- A window in the side of a cleaning robot's bumper. An infrared sensor behind it measures the distance to the wall; people should see only a dark pane.
- Datum: the robot's upright axis and the floor. The window's middle is 48.5 mm up and 77.5° round from the nose.
- Bumper wall: 2 mm thick, outer radius 173.5 mm at that height. Its opening is about 15 × 33.6 mm with 6.8 mm corners at the inside, and flares at 45° to about 18 × 37 mm outside. A slide forms the opening straight from the side, so its walls lean 12.5° to the window's radius.
- Sensor: a flat face, 12 × 28 mm, square to the radius and 169.9 mm from the axis. It is carried by the window.
- The bumper knocks and slides along furniture at up to 0.3 m/s.
- Indoors, with dust and damp cloths.
- 120,000 a year.

The pane must pass infrared, look dark and survive knocks, so it is moulded in dyed PC from a polished cavity.

The visible part is 14 × 33 mm with 6.5 mm corners, which leaves at least 0.13 mm all round in the opening; the leaning walls make it tightest at the upper rear corner. Its face follows the bumper's curve but lies 1 mm below the skin. Across the 18 mm flare the skin bulges only 9² / (2 × 173.5) = 0.23 mm, so a flat wall touches the bumper and not the pane.

Behind the wall a flange stands out 2.5 mm all round. It gives about 190 mm² for adhesive, stops the pane from coming out forwards, and takes the gate where nobody sees it. The back is one flat plane at 169.9 mm, so the sensor can be bonded straight on and looks out squarely. The pane is about 2.6 mm thick in the middle.

CAD program (build123d, mm):

```python
"""Side window, drawn as if at the robot's nose, toward -y; it is turned about the robot's axis (z) into its place."""

from build123d import *

WALL = 2
DRAFT = 0.5
BODY_R = 175
FOOT_R = 174
SHOULDER_R = 173
RIM_R = 150
SKIRT_Z = 22
SHOULDER_Z = 74
DECK_Z = 79.5
BUMPER_DROP = 1
SIDE_WINDOW = (14, 33, 6.5)
SIDE_WINDOW_Z = 48.5
WINDOW_BEVEL = 1
SIDE_SENSOR_FACE = 169.9
AHEAD = Plane.XZ


def rects(size, *points, grow=0):
    """Rectangles (width, height, corner) about the points."""
    with BuildSketch() as sketch:
        with Locations(*(points or [(0, 0)])):
            width, height = size[0] + 2 * grow, size[1] + 2 * grow
            RectangleRounded(width, height, size[2] + grow) if len(size) > 2 else Rectangle(width, height)
    return sketch.sketch


def prism(sketch, z0, z1, draft=DRAFT, on=Plane.XY):
    """The sketch drawn from z0 to z1 over a plane, narrowing on its way by the draft."""
    start, way, solids = on.offset(z0), on.z_dir * (z1 - z0), []
    for face in sketch.faces():
        solid = Solid.extrude(start * face, way)
        sides = [f for f in solid.faces() if abs(f.normal_at().dot(on.z_dir)) < 0.5]
        solids.append(solid.draft(sides, Plane(start.origin, z_dir=way), draft) if draft else solid)
    return solids


def turned(*profile, at=(0, 0)):
    """A profile of (radius, height) revolved about an upright axis."""
    return Pos(at) * Solid.revolve(Face(Wire.make_polygon([(r, 0, z) for r, z in profile])), 360, Axis.Z)


def skin(inset=0, drop=BUMPER_DROP):
    """The bumper's outer shape, or the same shape so far inside it."""
    shoulder, crown = SHOULDER_Z - drop - 0.8 * inset, DECK_Z - drop - inset
    return turned((0, SKIRT_Z), (FOOT_R - inset, SKIRT_Z), (skin_r(shoulder, inset), shoulder), (RIM_R - inset / 4, crown), (0, crown))


def skin_r(z, inset=0):
    return FOOT_R - inset - (FOOT_R - SHOULDER_R) * (z - SKIRT_Z) / (SHOULDER_Z - SKIRT_Z)


def pane(size, z, back, sunk=0):
    """A window that lies in the bumper, with a flange behind its wall."""
    add(prism(rects(size, (0, z)), back, BODY_R, on=AHEAD)[0] & skin(sunk))
    add(prism(rects(size, (0, z), grow=2.5), back, BODY_R, 0, AHEAD)[0] & skin(WALL))


with BuildPart() as glass:
    pane(SIDE_WINDOW, SIDE_WINDOW_Z, SIDE_SENSOR_FACE, WINDOW_BEVEL)

result = glass.part
```
